Inside a control cabinet, a drawer sits between two shelves, in front of live mains gear. The rear of that space must be closed, so that nobody reaching into the drawer's opening can touch anything live.

The cabinet is 796.2 mm wide inside, but at its open back the side walls turn inward and leave 750 mm to pass. The cover goes in from there after the cabinet is welded. It lies against the shelves' rear lips, which reach from 140.5 mm below to 140.5 mm above the middle of the space. M6 studs stand on the lips 123.5 mm above and below that middle, and 60 and 340 mm to each side of the cabinet's centre. The welded shelves may be out by a millimetre. 12 cabinets a year.

A single cover 796 mm wide would not pass the 750 mm back opening. So I split it down the middle into two equal halves; one drawing serves both, with the second turned round. That makes 24 a year.

Each half is flat 1.9 mm steel sheet, laser cut and powder coated, 397.1 x 275 mm. It stays 0.5 mm off the side wall and 0.5 mm off the centre line. The gap between the halves is therefore 1 mm, too narrow for a finger. In height it stops 3 mm inside the lips' edges, and it still overlaps both by about 30 mm.

Four 9 mm holes fit over the M6 studs. Their 1.5 mm of room on every side takes up the welded shelves' error, and large washers under the nuts cover the holes. No bends are needed, because the lips support both long edges.

Powder coat all over would insulate each half from the lips and the washers, and a loose mains wire behind it could then make it live to a hand in the drawer's opening. So a 22 mm circle round one stud hole of each half is masked on the rear face, and washer, nut and stud join the half to the earthed cabinet. The washer is 18 mm across and can sit 1.7 mm off the hole's middle, so it needs 21.4 mm to lie flat on bare steel. A smear of grease keeps rust off. The second half is turned in its own plane, not flipped over, so that its bare circle looks to the rear too. The studs' threads must also be bare: I ask the cabinet's designer to have them capped while it is coated.

CAD program (OpenSCAD, mm):

```openscad
// Shelf back. One half, which passes between the sides' returns; the origin is on the cabinet's centre line, 0.5 mm outside the middle of its inner edge.

$fn = 96;

CLEAR_8 = 9;
SHEET = 1.9;
CONSOLE_WIDE = 800;
RUNNER_LOW = 1079;
SHELF_TOP = 1292;
SHELF_LIP = 34;
SHELF_STUDS = [60, 340];

WALL = CONSOLE_WIDE / 2;

high = SHELF_TOP - RUNNER_LOW + SHELF_LIP;
eps = 0.01;

module oblong(a, b, r) {
    offset(r = r)
        square([a - 2 * r, b - 2 * r], center = true);
}

module plate() {
    difference() {
        translate([(WALL - SHEET) / 2, 0, 0])
            linear_extrude(height = SHEET)
                oblong(WALL - SHEET - 1, high + SHELF_LIP - 6, 3);

        for (x = SHELF_STUDS, side = [-1, 1])
            translate([x, side * high / 2, -eps])
                cylinder(d = CLEAR_8, h = SHEET + 2 * eps);
    }
    // On the rear face, z = SHEET, a circle of 22 round the hole at (60, 123.5) stays free of coating, to earth the plate.
}

plate();
```
